Design the cap that sits on a valve disc, keeps the pilot captive and balances the disc against line pressure. Once the pilot opens the disc's port, the room above the cap must drain through it faster than it fills.

Heights are from the disc's shoulder, on which the cap stands.
- Disc: register 121.92 mm across to height 18, thread M120x2 from 22 to 40, and a blind 8 mm hole for a locking pin at 9.
- Pilot: shank 62 mm, collar 80 mm with its top at 64 when shut. It must lift 12 mm before it picks up the disc.
- Body: a 274 mm bore. With the valve shut it spans 152 to 252 on this scale. The cap rises 92 mm and must stay in the bore.
- Bonnet, at full lift: room up to 200, but 180 within radius 52.

Pressure is 25 bar and comes in above the seat, round the cap's neck and under its head; the disc's port drains to the outlet, below the seat. The pilot's opening is 1,380 mm². Steam or water, up to 350 °C; 300 a year.

One piece does both jobs: a neck that screws on the disc, and a wide head that is the piston. It is sand cast in steel, turned where it fits, and nickel-plated. The dish in its top stays as cast.

The piston is 273.5 mm across and 55 mm high, reaching to 185. About 30 mm of it stays in the bore at both ends of the lift. The 0.25 mm gap leaks some 215 mm².

The shoulder for the pilot's collar lies at 76, which gives the 12 mm of free lift. Eight 16 mm vents pass through it, 1,608 mm² in all, more than the pilot's opening. They lie outside the collar, which therefore cannot cover them.

With the room above drained, the piston pulls up with 2.5 × (58,965 − 17,203) = 104 kN. The 148 mm neck over its 122 mm register bore carries that at about 19 MPa. An 8 mm hole through the neck takes the pin that locks the thread.

The part in CadQuery (millimetres):

```python
"""Disc nut. A cap nut over the pilot, whose head is the piston that balances the disc: the open pilot drains the room above it through the vents."""

from math import radians, tan
import cadquery as cq

FLANGE_D = 485
GUIDE_D = 274
CONE, FINE_PITCH, RELIEF = tan(radians(30)), 2, 4
SEAT_BORE = 250
SEAT_H = 28
SEAT_CONE_H = 6
SEAT_Z = 17
DISC_D, DISC_T, DISC_CONE_H, DISC_H = GUIDE_D - 0.5, 40, 26, 80
DISC_TIP_R = DISC_D / 2 - DISC_CONE_H * CONE
PORT_D, PORT_CONE_H = 50, 3  # the pilot's seat, at 45 degrees
REGISTER_D, REGISTER_H, DISC_THREAD = 122, 18, 120  # the disc's boss centres the disc nut below its M120x2
DISC_NUT_D, DISC_NUT_H, PISTON_H, PISTON_WALL, SHOULDER_T = 148, 185, 55, 17, 20
DISC_PIN_D = 8
VENTS, VENT_D, VENT_CIRCLE = 8, 16, 100
PILOT_BORE = 64
PILOT_TIP_D = 46
PILOT_COLLAR_TOP = 29
PILOT_LIFT = 12
AXIS_Z = FLANGE_D / 2
DISC_Z = AXIS_Z + SEAT_Z + SEAT_H - SEAT_CONE_H - (SEAT_BORE / 2 - DISC_TIP_R) / CONE
PILOT_Z = DISC_Z + DISC_H - PORT_CONE_H - (PORT_D - PILOT_TIP_D) / 2
DISC_NUT_Z = DISC_Z + DISC_T
SHOULDER_Z = PILOT_Z + PILOT_COLLAR_TOP + PILOT_LIFT - DISC_NUT_Z  # in the disc nut, where the pilot lifts it
RIM_CHAMFER = 1.5


def piston_faces():
    """Corners of the disc nut's outside and of the dish in its top, which stay as cast; a third number is the corner's radius."""
    r, neck_r, land, floor = DISC_D / 2, DISC_NUT_D / 2, DISC_NUT_H - PISTON_H, SHOULDER_Z + SHOULDER_T
    return [(neck_r, 0), (neck_r + 2, SHOULDER_Z + 2, 20), (r, land)], [(r - PISTON_WALL, DISC_NUT_H), (r - PISTON_WALL - 2, land + 11, 12), (neck_r - 11, floor, 8), (PILOT_BORE / 2, floor)]


def disc_nut_blank():
    outside, dish = piston_faces()
    minor, major = (DISC_THREAD - FINE_PITCH) / 2, DISC_THREAD / 2
    register_r, r = REGISTER_D / 2, DISC_D / 2
    thread_top = DISC_H - DISC_T + RELIEF
    corners = [
        (PILOT_BORE / 2, SHOULDER_Z),
        (minor, SHOULDER_Z),
        (minor, thread_top),
        (major, thread_top),
        (major, REGISTER_H + register_r - major),
        (register_r, REGISTER_H),
        (register_r, RIM_CHAMFER),
        (register_r + RIM_CHAMFER, 0),
        *outside,
        (r, DISC_NUT_H - RIM_CHAMFER),
        (r - RIM_CHAMFER, DISC_NUT_H),
        *dish,
    ]
    nut = cq.Workplane("XZ").polyline([c[:2] for c in corners]).close().revolve(360, (0, 0), (0, 1))
    for x, z, radius in (c for c in corners if len(c) == 3):
        nut = nut.edges().filter(lambda e: e.geomType() == "CIRCLE" and abs(e.radius() - x) < 0.01).fillet(radius)
    return nut


vents = (
    cq.Workplane("XY", origin=(0, 0, SHOULDER_Z))
    .polarArray(VENT_CIRCLE / 2, 180 / VENTS, 360, VENTS)
    .circle(VENT_D / 2)
    .extrude(2 * SHOULDER_T)
)
pin_hole = cq.Workplane("XZ", origin=(0, 0, REGISTER_H / 2)).circle(DISC_PIN_D / 2).extrude(-DISC_NUT_D)

result = disc_nut_blank().cut(vents).cut(pin_hole)
```
